- Stops radio noise at the front of a hot-plug drive carrier and earths the carrier to the chassis, while air flows through.
- Datum: x = 0 and z = 0 mid-bay; y = 0 at the drive's front end, rearward positive.
- Lies against the back of a steel web at y −2.5. Two 2.2 mm screws hold it, at x −38.5 and 47, z 0; their heads need the space up to the drive.
- The web is 24.6 high between x ±47. Ahead of it a plastic face fills z ±12.9, from y −3.5 to −12.5.
- Chassis metal to touch: a flat roof at z 13.6, from y −12.5 back; below, the edge of a 1 mm panel at z −13.6, y −12.5 to −11.5.
- At the sides the carrier's steel ends at x ±51.95; the bay's steel walls stand at x ±53.6.
- Air openings in the web: x −34 to 6 and 31.5 to 43.8, 15 high.
- No hole wider than 5 mm.
- Slides in and out with the carrier; 35 °C air.
- 100,000 a year.

Screening and the contacts above and below come from one stamped sheet of phosphor bronze, 0.3 thick, which springs and conducts well. Nickel keeps the contacts clean.

Eight fingers above and eight below, each 7 wide, bend forward around the web and along the plastic face. Relaxed, their tips stand 0.3 beyond the bay's metal. Pressed flush over about 9.5 mm the upper ones see 1.5 × 110,000 × 0.3 × 0.3 / 9.5² = 165 MPa, far below the yield of spring-hard bronze, and push with about 1.8 N each. The lower ones, about 10 long, see 149 MPa and push with about 1.6 N.

The lower tips end at y −12.4, so they rest on 0.9 of the panel's edge. That is the weaker contact, and the panel is painted, so this edge must be masked; the upper row too touches only at its tips, but the roof runs on behind them. A carrier that seats too far back drops its lower tips behind the panel, where they catch as it is drawn out. Ending at y −11.9 like the upper ones, they would rest on only 0.4 and drop beyond that; now it takes more than 0.9.

The sides miss the limit of 5. Between the carrier's steel and each wall of the bay is a slot 53.6 − 51.95 = 1.65 wide and about 27 high, and a slot leaks by its length. This sheet can't close it: it lies between the tray's sides, and its fingers pass the web only between x ±47.

Contacts on the outside of the tray's sides wouldn't be enough. They can begin only at about y −1, while the upper fingers touch the roof at y −11.9 and end at x ±45.5. Each corner would stay open by 53.6 − 45.5 = 8.1 across and 10.9 in depth, which is √(8.1² + 10.9²) = 13.6. Nor can a straight row stand further forward at the left: there the carrier's lever fills the end of the plastic face between z ±9, and its claws reach into the wall.

So no cure lies within this brief, and the choice is the lead engineer's:
- A bronze piece round each end of the carrier, joined to the tray's steel. It goes on from the end fingers' tips to the walls, back along them above and below the lever, and up the tray's sides behind it. It must touch the bay at least every 5 mm all the way, and have no hole over 5. Beside the plastic face it has 0.7 of room.
- A new carrier front, with the lever set further in, so that one row of contacts runs all round at the depth of the fingers' tips.

The first is advised, as it keeps the lever and this shield. Until one of them is made, the sides leak.

The sheet has 63 hexagons, 4.2 across flats and under 4.9 across corners, at 5 mm pitch. The webs between them are 0.8 wide. The pattern runs across both air openings in one field; the holes between the openings lie on solid web and pass no air.

The part in CadQuery (millimetres):

```python
"""Carrier shield."""

import math
import cadquery as cq

FRONT = -12.5
T = 1.0
BAY_H = 27.2
FACE = (105.8, 25.8)
FACE_BACK = -3.5
FACE_SCREW_X = (-38.5, 47)
SHIELD_T, HEX_AF, HEX_PITCH = 0.3, 4.2, 5
PRESS = 0.3  # how far the earthing fingers are sprung


def bent(plane, path, width, t=T, r=1):
    """Sheet along its middle line, with an inside radius of r thicknesses at each bend."""
    middle = [cq.Vector(*p) for p in path]
    sheet = plane
    for points in (middle, middle[::-1]):
        ways = [(b - a).normalized() for a, b in zip(points, points[1:])]
        off = [cq.Vector(-way.y, way.x) * (t / 2) for way in ways]
        start = (points[0] + off[0]).toTuple()[:2]
        sheet = sheet.moveTo(*start) if points is middle else sheet.lineTo(*start)
        for corner, a, b, off_a, off_b in zip(points[1:], ways, ways[1:], off, off[1:]):
            setback = (r + 0.5) * t * math.tan(math.acos(a.dot(b)) / 2)
            sheet = sheet.lineTo(*(corner - a * setback + off_a).toTuple()[:2])
            sheet = sheet.tangentArcPoint((corner + b * setback + off_b).toTuple()[:2], relative=False)
        sheet = sheet.lineTo(*(points[-1] + off[-1]).toTuple()[:2])
    return sheet.close().extrude(width)


y, root, tip = FACE_BACK + T + SHIELD_T / 2, FACE[1] / 2 + 0.25, BAY_H / 2 + PRESS - SHIELD_T / 2
step = HEX_PITCH * math.cos(math.radians(30))

shield = cq.Workplane("XY", origin=(0, y, 0)).box(99, SHIELD_T, 2 * root - 2.4)
for x in range(-42, 43, 12):  # earthing fingers
    shield = shield.union(
        bent(
            cq.Workplane("YZ", origin=(x - 3.5, 0, 0)),
            [(FRONT + 0.6, tip), (y, root), (y, -root), (FRONT + 0.1, -tip)],  # longer below, to stay on the panel's edge
            7,
            SHIELD_T,
            2,
        )
    )

cells = [(-31.3 + i * step, (j + i % 2 / 2) * HEX_PITCH) for i in range(18) for j in range(-2, 2)]
across = cq.Workplane("XZ", origin=(0, y + 1, 0))
shield = shield.cut(
    across.pushPoints([(x, z) for x, z in cells if abs(z) < 8])
    .polygon(6, HEX_AF / math.cos(math.radians(30)))
    .extrude(2)
    if False
    else across.pushPoints([(x, z) for x, z in cells if abs(z) < 8])
    .polygon(nSides=6, diameter=HEX_AF / math.cos(math.radians(30)))
    .extrude(2)
)
shield = shield.cut(across.pushPoints([(x, 0) for x in FACE_SCREW_X]).circle(2.4 / 2).extrude(2))

result = shield
```
